The lid of a pupils' robot comes off for repairs, carries the controller, and must bear a child's hand, 50 N anywhere.

Datum: middle of its underside, x to the left, y rearward, mm. The walls leave an opening of 60 × 130 and are 3 thick. Notches in their top edges, 3 deep, will support it: at y = ±6, ±18, ±30, ±42 (6.2 wide) and ±55.25 (8.7) in the sides; at x = ±6 (6.2) and ±19.5 (9.2) in the ends. Two standoffs with M3 threads reach the underside at (−26.5, −55) and (24.5, 59.5).

The controller stands on M2 studs at (−24.13, 40.03), (24.13, 38.76), (−19.05, −12.04) and (8.89, −12.04). A rocker switch at (0, −21) needs a cut-out 13.7 across by 8.6, in a panel of at most 3. A breadboard, 46 × 35, is stuck on at (0, −46.5), beside one standoff.

Quantity: 200 a year.

The switch allows at most 3 mm and the notches are 3 mm deep, so I take the full 3 mm in plywood and laser-cut it.

For the hand, I take a 60 mm strip across the 60 mm opening, less the switch's 8.6 mm: 750 N mm on 77 mm³ is 10 N/mm², under a fifth of what three-ply birch bears along its face grain. Across that grain there would be no margin, so it must run from side to side. The tabs rest in the notches on all four sides, so the screws only hold the lid down.

It has to lift out, so it gets more play than a glued joint: 0.3 mm to each wall, and 0.2 mm at each flank of a tab. That makes the plate 59.4 × 129.4 mm between its tabs.

The two lid screws are countersunk from above, 6.72 mm wide. The front one just clears the breadboard's edge, so the breadboard stays on when the lid comes off. That countersink would break the lid's plain edge, but it lies in line with an end tab, where the wood runs on. The stud holes are 2.2 mm.

CAD program (CadQuery, mm):

```python
"""Lid."""

import cadquery as cq

SHEET = 3
BOX_W = 66
BOX_L = 136
FINGER = 6
END_FINGER_W = 9  # the two fingers at each end of an edge, across the box
END_FINGER_L = 8.5  # the same, along the box
LID_PLAY = 0.3  # between the lid's edges and the walls
LID_TAB_PLAY = 0.2  # each tab is so much narrower than its nominal width, and its notch as much wider
LID_POSTS = [(-26.5, 13), (24.5, 127.5)]  # the lid is screwed to two standoffs, at opposite corners
M2_CLEAR = 2.2
M3_CLEAR = 3.4
PITCH = 2.54  # of headers and breadboard
UNO_Y = 122
UNO_W = 21 * PITCH
UNO_HOLES = [(x * PITCH, y * PITCH) for x, y in ((5.5, 1), (6, 20), (26, 3), (26, 14))]
SWITCH_Y = 47  # in the lid, over the axle, so that a push goes straight into the wheels
SWITCH_CUT = (13.7, 8.6)  # the cut-out of a 15 x 10.5 snap-in rocker switch in a 3 mm panel
SUNK_HEAD_D = 6.72
UNO_BOLTS = [(y - UNO_W / 2, UNO_Y - x) for x, y in UNO_HOLES]


def tabs(length, end):
    """Middle and width of each tab along an edge: a long one near each end, and short ones between."""
    count = round((length - 4 * end) / FINGER) // 2
    outer = length / 2 - 1.5 * end
    return [(-outer, end), *[((2 * k - count + 1) * FINGER, FINGER) for k in range(count)], (outer, end)]


TABS_W = tabs(BOX_W, END_FINGER_W)
TABS_L = tabs(BOX_L, END_FINGER_L)

lid = cq.Workplane("XY").rect(BOX_W - 2 * (SHEET + LID_PLAY), BOX_L - 2 * (SHEET + LID_PLAY)).extrude(SHEET)

# each bar runs right across the lid and makes the tabs of two opposite edges
for middle, width in TABS_W:
    lid = lid.union(cq.Workplane("XY").moveTo(middle, 0).rect(width - LID_TAB_PLAY, BOX_L).extrude(SHEET))
for middle, width in TABS_L:
    lid = lid.union(cq.Workplane("XY").moveTo(0, middle).rect(BOX_W, width - LID_TAB_PLAY).extrude(SHEET))

lid = (
    lid.faces(">Z")
    .workplane(origin=(0, -BOX_L / 2, SHEET))
    .moveTo(0, SWITCH_Y)
    .rect(*SWITCH_CUT)
    .cutThruAll()
    .pushPoints(UNO_BOLTS)  # Arduino Uno hole pattern
    .hole(M2_CLEAR)
    .pushPoints(LID_POSTS)
    .cskHole(M3_CLEAR, SUNK_HEAD_D, 90)
)

result = lid
```
